When the breaker opens a fault, the arc's upper foot leaves the moving arm for this conductor and runs down it to the splitter plates. It also spares the bimetal the fault current.

Datum: the rear end of the bimetal's underside; y to the rear, z up, centred on the case.

- Bimetal: 3 mm wide, running forward from the datum. The runner is brazed under its last 2.5 mm; the supply terminal joins it on top at the same place.
- Moving arm, open: its end stands at y -12.9, z -15.6 to -9.1. Leave it 2 to 3 mm.
- A case tube, 6.4 mm across, stands in the way at y -1.7, z -10.8.
- Splitter plates: 11 mm wide, z -47.1 to -31.1; the last one's rear face is at y 1.8. Keep a gap of 1 to 1.5 mm.
- Case wall: at y 4.3 behind the plates.

Fault current 6 kA, for milliseconds. One per breaker, 2,000,000 a year.

The arc's foot moves best along one smooth conductor, so this is a single copper strip, 1 mm thick and 6.4 mm wide, bent in a progressive die with 1 mm inside radii.

Its top leg lies under the bimetal's foot for the braze. The terminal joins at the same spot, so once the arc stands on the runner its current no longer passes along the strip.

From there it drops and slants forward over the case tube to an upright stretch 2.5 mm from the arm's end, where the arc jumps across. Then it slants back to the rear. The arc is drawn longer as it descends, which helps it into the plates.

The last leg runs straight down behind the stack, 1.1 mm from the last plate and 0.4 mm from the wall. It ends 1.5 mm below the plates, so that the arc's foot has conductor along their whole height.

The part in CadQuery (millimetres):

```python
"""Arc runner. Here x is the brief's y, y its z, and z runs across the case from its middle; the brief's datum lies at BIMETAL_FOOT."""

import cadquery as cq

BIMETAL_FOOT = (-6.6, 66.6)
BIMETAL_LAP = 2.5
ROOT_Y = BIMETAL_FOOT[0] - BIMETAL_LAP
ARC_RUNNER = ([(ROOT_Y, 66.1), (-4.8, 66.1), (-4.8, 62.7), (-16.5, 56), (-16.5, 51), (-3.2, 38.5), (-3.2, 18)], 1, 6.4, 1)


def strip(points, thickness, width, radius):
    corners = [cq.Vector(*point) for point in points]
    path = cq.Wire.makePolygon(corners).fillet(radius + thickness / 2)
    plane = cq.Plane(origin=corners[0], xDir=(0, 0, 1), normal=corners[1] - corners[0])
    return cq.Workplane(plane).rect(width, thickness).sweep(cq.Workplane(obj=path))


result = strip(*ARC_RUNNER)
```
